Eight countersunk screws sit round the collar at the base of a robot arm, and this part hides them and keeps dirt out of their sockets. Its seat is a groove 147 mm in diameter and 16 mm wide, measured down from the collar's top edge, with the screw heads 0.3 mm below the surface; the collar below is 150 mm across and the finished surface should run flush with it. Midway between two of the screws, a slot for a locating pin cuts through the collar's wall under the part, 4 mm wide and 7 mm down from the top edge. The arm is already in place above when the part goes on, and a technician must be able to take it off and refit it when a joint is changed. It carries no load, works indoors, and 150 are needed a year.

With the arm in place, a closed ring can't be slipped on, so this one is slit and sprung open round the collar. PA12 is tough enough for that: even bent out straight, a 1.5 mm wall strains only 0.75 / 74 = 1%.

The ring is 147 mm inside and 150 mm outside, which fills the groove flush but for the thickness of the tape. It is 15.8 mm wide, leaving 0.1 mm at each edge, and the slit is 0.6 mm. Right over the pin's slot, the slit would let dirt into it, so it sits 45° further round, over solid wall midway between the next two screws. Nothing on the ring sets its angle, so the technician must put the slit there at each refitting. The inside is plain, because the screw heads lie below the seat.

Peelable tape holds it, so it comes off without damage. At 150 a year, printing in nylon powder avoids a mould for such a simple ring, and paint matches it to the foot.

The model, in build123d:

```python
"""Foot band."""

from types import SimpleNamespace as Sizes
from build123d import *

BAND_T = 1.5
FOOT_COLLAR = Sizes(od=150, bore=126, depth=16, wall=8.5, m=5, length=20, n=8)


def outline(points):
    """A face from corners (x, y), (x, y, chamfer) or (x, y, -radius)."""
    with BuildSketch() as face:
        Polygon(*[p[:2] for p in points], align=None)
        for x, y, size in (p for p in points if len(p) > 2 and p[2]):
            corner = face.vertices().sort_by_distance((x, y, 0))[0]
            chamfer(corner, size) if size > 0 else fillet(corner, -size)
    return face.sketch if face.sketch.face().normal_at().Z > 0 else Sketch([-face.sketch.face()])


def turned(profile, mode=Mode.ADD):
    revolve(Plane.XZ * outline(profile), Axis.Z, mode=mode)


def ring(inner, outer, z0, z1, edge=0.3):
    turned([(inner / 2, z0, edge), (outer / 2, z0, edge), (outer / 2, z1, edge), (inner / 2, z1, edge)])


def block(x0, x1, y0, y1, z0, z1, mode=Mode.ADD):
    with Locations(((x0 + x1) / 2, (y0 + y1) / 2, (z0 + z1) / 2)):
        Box(abs(x1 - x0), abs(y1 - y0), abs(z1 - z0), mode=mode)


c = FOOT_COLLAR
extra = 0
width = None

foot = -(width or c.depth)
with BuildPart() as part:
    ring(c.od - 2 * BAND_T, c.od, foot + 0.1, extra - 0.1, edge=0)
    block(0, c.od, -0.3, 0.3, foot, extra, Mode.SUBTRACT)

result = Rot(0, 0, 360 / c.n) * part.part  # as fitted: the slit one screw pitch round from the pin's slot
```
